Retailers order a toy quadcopter in different accent colours, and this piece carries the accent round the tail of the body; 200,000 a year, indoor use, no load but handling. Measured in mm from the ground under the craft's middle, tail toward +y, it lies on a flat ledge at z 24 with holes of 1.45 through its 1 mm wall at (±12.9, 15.5) and (±12.2, 29), and its outside should continue the body's edge, whose half width is 12.3 at y 3.5, 15.9 at y 14.5 and 13.9 at y 38.5, but for a radius of 6 that rounds this last corner into a tail bowed out to y 39.2. Inside it a raised deck is 12.3 in half width at y 0, 10.2 at y 16.2, 11.8 at y 19 and 10.1 at y 33.9, with the last two corners rounded to 3 and 2.2, ending at y 34.4, and a battery tab 10.2 wide with its top at z 25.8 slides out rearward from y 36.2 and must be easy to find with a thumb.

Colour is the whole job, so I make a plain ABS moulding and spray it silver; another order needs only another paint. Its underside is flat and serves as the parting face. Underside and pegs are masked from the paint, because glue holds the piece to the ledge.

Four pegs, 1.2 mm across and 1.2 mm long, place it in the 1.45 mm holes. The outer edge follows the body's outline and has a bevel above, which fades toward y 14.5; from there on the curved top leaves about 0.1 mm of it or none.

A notch 10.6 mm wide leaves the battery's tab 0.2 mm a side. Behind the deck the top falls from z 25.9 at y 34.5 to z 25.1 at y 39. At the tab's front edge it is at z 25.6, so the tab stands 0.2 mm proud there and more toward the tail, where the thumb finds it. In front of the notch a narrow bridge joins the two sides, so it stays one piece.

The part in FreeCAD (millimetres):

```python
"""Tail trim."""

import math
import FreeCAD as App
import Part
from FreeCAD import Vector

WALL = 1
DRAFT = math.tan(math.radians(1))
GAP = 0.1  # between neighbouring mouldings
BOW = "bow"  # marks the middle of an arc in an outline
PIVOT_X = 20.3
BAND = 17.8
SEAM = 19.8
LEDGE = 24  # carries the trim
TAIL = [(15.9, 14.5), (13.9, 38.5, 6), (0, 39.2, BOW)]
SHOULDER = [(12.3, 0), (12.3, 3.5), *TAIL]
DECK = [(10.2, 16.2), (11.8, 19, 3), (10.1, 33.9, 2.2), (0, 34.4, BOW)]
PLINTH = [(12.3, 0), *DECK]
DECK_CROWN = (8, 26.9, 500, 70)  # y and z of the top, radius along, radius across
BEVEL_TOP = 30
PEG_D = 1.2
PEG_L = 1.2
TRIM_TIP = 4.5
TRIM_BEVEL = 0.7
TRIM_FALL = [(31, 26.5), (40, 24.9)]  # y and z: it falls toward the tail, so that the battery's tab stands proud
TRIM_PEGS = [(s * x, y) for x, y in ((12.9, 15.5), (12.2, 29)) for s in (1, -1)]
PACK_Y = (-11, 38.4)
BAY_PLAY = 0.2
TAB_W = 10.2
TAB_Y = 36.2


def whole(half):
    """A symmetric outline from its left half."""
    return [*half, *[(-x, *rest) for x, *rest in reversed(half) if x]]


def rounding(side, corner, radius, other, far=None):
    """Start, middle and end of the arc that rounds a corner. With far, the edge beyond the corner is an arc through other to far."""
    u = (side - corner).normalize()
    v = (other - corner).normalize()
    inward = (v - u * u.dot(v)).normalize()
    base = corner + inward * radius
    if far is None:
        reach = radius / math.tan(u.getAngle(v) / 2)
        centre = base + u * reach
        end = corner + v * reach
    else:
        bow = Part.Arc(corner, other, far).toShape().Curve
        w = base - bow.Center
        b = u.dot(w)
        centre = base - u * (b + math.sqrt(b**2 - w.dot(w) + (bow.Radius - radius) ** 2))
        end = bow.Center + (centre - bow.Center).normalize() * bow.Radius
    start = centre - inward * radius
    middle = centre + (start + end - centre * 2).normalize() * radius
    return [start, middle, end]


def outline(corners, z, inset=0):
    """A wire through anticlockwise corners, moved inward by inset. A third value rounds a corner or bows an edge."""
    points = []
    for before, here, after in zip(corners[-1:] + corners, corners, corners[1:] + corners[:1]):
        a, b = (Vector(p[1] - q[1], q[0] - p[0], 0).normalize() for p, q in ((before, here), (here, after)))
        points.append(Vector(here[0], here[1], z) + (a + b) * (inset / (1 + a.dot(b))))
    kinds = [corner[2] if len(corner) > 2 else 0 for corner in corners]
    count = len(points)

    bends = []
    for k, point in enumerate(points):
        before, after = points[k - 1], points[(k + 1) % count]
        if not kinds[k] or kinds[k] == BOW:
            bends.append([point])
        elif kinds[k - 1] == BOW:
            bends.append(rounding(after, point, kinds[k] - inset, before, points[k - 2])[::-1])
        elif kinds[(k + 1) % count] == BOW:
            bends.append(rounding(before, point, kinds[k] - inset, after, points[(k + 2) % count]))
        else:
            bends.append(rounding(before, point, kinds[k] - inset, after))

    edges = []
    for k, bend in enumerate(bends):
        if kinds[k - 1] == BOW:
            edges.append(Part.Arc(bends[k - 2][-1], points[k - 1], bend[0]).toShape())
        elif kinds[k] != BOW:
            edges.append(Part.LineSegment(bends[k - 1][-1], bend[0]).toShape())
        if len(bend) == 3:
            edges.append(Part.Arc(*bend).toShape())
    return Part.Wire(edges)


def prism(corners, root, tip, inset=0, slope=0):
    """An outline extruded from height root to height tip, narrowing by the slope of its draft."""
    return Part.makeLoft([outline(corners, root, inset), outline(corners, tip, inset + slope * (tip - root))], True, True)


def pin(at, d, root, tip, lead):
    """A round peg, d across, hanging from root, with a lead-in at its tip."""
    shank = Part.makeCylinder(d / 2, root - tip - lead, Vector(*at, tip + lead))
    return shank.fuse(Part.makeCone(d / 2 - lead, d / 2, lead, Vector(*at, tip)))


def crown(sizes, below=0):
    """All that lies under a roof which is curved both ways."""
    y, top, along, cross = sizes
    half, reach = 20, 48
    sections = []
    for step in (-reach, 0, reach):
        ridge = top - below - step**2 / (2 * along)
        eaves = ridge - half**2 / (2 * cross)
        left, right = Vector(-half, y + step, eaves), Vector(half, y + step, eaves)
        roof = Part.Arc(left, Vector(0, y + step, ridge), right).toShape()
        walls = Part.makePolygon([right, Vector(half, y + step, BAND), Vector(-half, y + step, BAND), left])
        sections.append(Part.Wire([roof, *walls.Edges]))
    return Part.makeLoft(sections, True, False, False, 8)


rim = whole(SHOULDER)
inset = DRAFT * (LEDGE - SEAM)
trim = Part.makeLoft(
    [
        outline(rim, LEDGE, inset),
        outline(rim, LEDGE + WALL, inset + DRAFT * WALL),
        outline(rim, LEDGE + 3, inset + 3 * TRIM_BEVEL),
    ],
    True,
    True,
)
trim = trim.common(crown(DECK_CROWN))

fall = [*TRIM_FALL, (TRIM_FALL[1][0], BEVEL_TOP), (TRIM_FALL[0][0], BEVEL_TOP), TRIM_FALL[0]]
fall = Part.Face(Part.makePolygon([Vector(-PIVOT_X, y, z) for y, z in fall]))
trim = trim.cut(fall.extrude(Vector(2 * PIVOT_X, 0, 0)))

trim = trim.cut(Part.makeBox(2 * PIVOT_X, TRIM_TIP + 1, BEVEL_TOP - BAND, Vector(-PIVOT_X, -1, BAND)))
trim = trim.cut(prism(whole(PLINTH), LEDGE, BEVEL_TOP, -GAP / 2, -DRAFT))

tab_w = TAB_W + 2 * BAY_PLAY
tab_y = TAB_Y - BAY_PLAY
trim = trim.cut(Part.makeBox(tab_w, PACK_Y[1] + 2 - tab_y, BEVEL_TOP - LEDGE, Vector(-tab_w / 2, tab_y, LEDGE)))

trim = trim.multiFuse([pin(at, PEG_D, LEDGE, LEDGE - PEG_L, 0.3) for at in TRIM_PEGS])

result = trim.removeSplitter()
Part.show(result)
```
